- Half of a twin roller under the top run of a rubber track. Datum: the track's middle plane and the roller's axis.
- Track: flat inside from 28 to 72 mm out; guide lugs fill the space nearer the middle.
- Bearing 6204: outer face at 25 mm; only its inner ring may be touched. Its housing runs to 30 mm. One end is bored 47 mm, with a circlip open to 41 mm that ends at 27 mm; the other has a lip open to 41 mm, out to 30 mm. The disc must fit both ends.
- Axle end: 17 mm, to 32 mm out, tapped M8. Screw with a 23 x 4 mm washer.
- A cap, 88 mm across, has a 32 mm knurled stem that presses in, its end at 33 mm.
- Roller diameter: 110 mm. Load: 400 N a disc.
- Mud and water. 480 a year.

The disc is turned from a sawn 6061 slug, with rim, recess and bore in one chucking so that they run true. It is anodised against the wet.

The rim runs from 34 to 68 mm, which clears the guide lugs by 6 mm and stays inside the track's edge. Rim and web are both 5 mm thick. Dished like this the disc weighs about 0.26 kg; a solid one would weigh over 0.8 kg.

Toward the bearing, a 27 mm nose passes through the circlip and presses on the inner ring alone. Behind it a 40 mm boss just passes the 41 mm lip, fills most of the 47 mm mouth, and helps to keep mud out.

The washer's seat lies at 33 mm, 1 mm beyond the axle's end, so the screw clamps the disc against the bearing and not the washer against the axle. The same seat's 32 mm bore grips the cap's stem.

CAD program (CadQuery, mm):

```python
"""Roller disc."""

import cadquery as cq

ROLLER_D = 110
DISC_IN = 34
DISC_OUT = 68
DISC_WEB = 5
DISC_RIM = 5
DISC_NOSE = 27
CAP_STEM = 32
CAP_SEAT = 33
DISC_BOSS = 40
BEARING_OUT = 25
AXLE_END_D = 17

d = ROLLER_D

floor, neck = DISC_IN + DISC_WEB, BEARING_OUT + 3

# The (radius, z) section, revolved about Z
result = (
    cq.Workplane("XZ")
    .moveTo(AXLE_END_D / 2 + 0.4, BEARING_OUT)
    .lineTo(DISC_NOSE / 2 - 0.5, BEARING_OUT)
    .line(0.5, 0.5)
    .lineTo(DISC_NOSE / 2, neck - 1)
    .tangentArcPoint((1, 1))
    .lineTo(DISC_BOSS / 2 - 1, neck)
    .line(1, 1)
    .lineTo(DISC_BOSS / 2, DISC_IN - 1.5)
    .tangentArcPoint((1.5, 1.5))
    .lineTo(d / 2 - 2.5, DISC_IN)
    .line(2.5, 2.5)
    .lineTo(d / 2, DISC_OUT - 3)
    .tangentArcPoint((-3, 3))
    .lineTo(d / 2 - DISC_RIM + 1, DISC_OUT)
    .line(-1, -1)
    .lineTo(d / 2 - DISC_RIM, floor + 3)
    .tangentArcPoint((-3, -3))
    .lineTo(CAP_STEM / 2 + 0.5, floor)
    .line(-0.5, -0.5)
    .lineTo(CAP_STEM / 2, CAP_SEAT)
    .lineTo(AXLE_END_D / 2, CAP_SEAT)
    .lineTo(AXLE_END_D / 2, BEARING_OUT + 0.4)
    .close()
    .revolve(360, (0, 0), (0, 1))
)
```
